- The sliding blade of an oil-sealed vacuum pump; two work opposite each other in one rotor. 8,000 a year.
- Datum: rotor axis. Rotor radius 19.46 mm; slot 5 mm wide, floor 6.5 mm from the axis, open at both ends.
- The blade's tip follows a 44 mm iron bore whose wall lies between 19.5 and 24.5 mm from the axis.
- End walls 32 mm apart, iron.
- Two springs, 3 mm outside, 8 mm either side of mid-length, push the opposite blades apart. They need a length of about 30.6 mm between their seats.
- 2,850 rpm; up to 1.5 bar across the blade.
- Mineral oil, to about 80 °C.

The tip slides at up to 7.3 m/s (24.5 mm × 298 rad/s), so I want a light material that runs on iron in oil: fabric-based phenolic laminate, milled from sheet. One blade weighs under 3 g.

Height is set by both ends of its travel. At 12.7 mm it clears the slot's floor by 0.3 mm when pushed in, and keeps 7.7 mm in the slot when it stands out 5 mm. The pressure then gives 0.15 × 5 × 32 = 24 N, a bending stress below 1 MPa.

The thickness is 4.95 mm, for 0.05 mm of play. The length is 31.92 mm, 0.04 mm free at each end, because warm laminate grows more than iron. A half-round tip touches the bore on a line at every angle.

Spring seats are 3.3 mm holes, 6 mm deep and flat. They leave walls of only 0.8 mm, the blade's most delicate place.

The part in CadQuery (millimetres):

```python
"""Vane of the pump's first stage.

The origin is the middle of the inner edge, which travels between 6.8 and 11.8 mm from the rotor axis.
X points outward to the tip, Z runs along the rotor axis.
"""

import cadquery as cq

STAGE_1 = 32
SLOT = 5
VANE_H = 12.7
SPRING_HOLE = 3.3
SPRING_SEAT = 6
VANE_T, VANE_PLAY = SLOT - 0.05, 0.04  # at each end: warm laminate grows more than iron
SPRINGS = (8, 24)

half = STAGE_1 / 2 - VANE_PLAY
tip = VANE_H - VANE_T / 2

blade = (
    cq.Workplane("XY")
    .moveTo(0, -VANE_T / 2)
    .lineTo(tip, -VANE_T / 2)
    .threePointArc((VANE_H, 0), (tip, VANE_T / 2))
    .lineTo(0, VANE_T / 2)
    .close()
    .extrude(half, both=True)
)

spring_seats = (
    cq.Workplane("YZ")
    .pushPoints([(0, z - STAGE_1 / 2) for z in SPRINGS])
    .circle(SPRING_HOLE / 2)
    .extrude(SPRING_SEAT)
)

result = blade.cut(spring_seats)
```
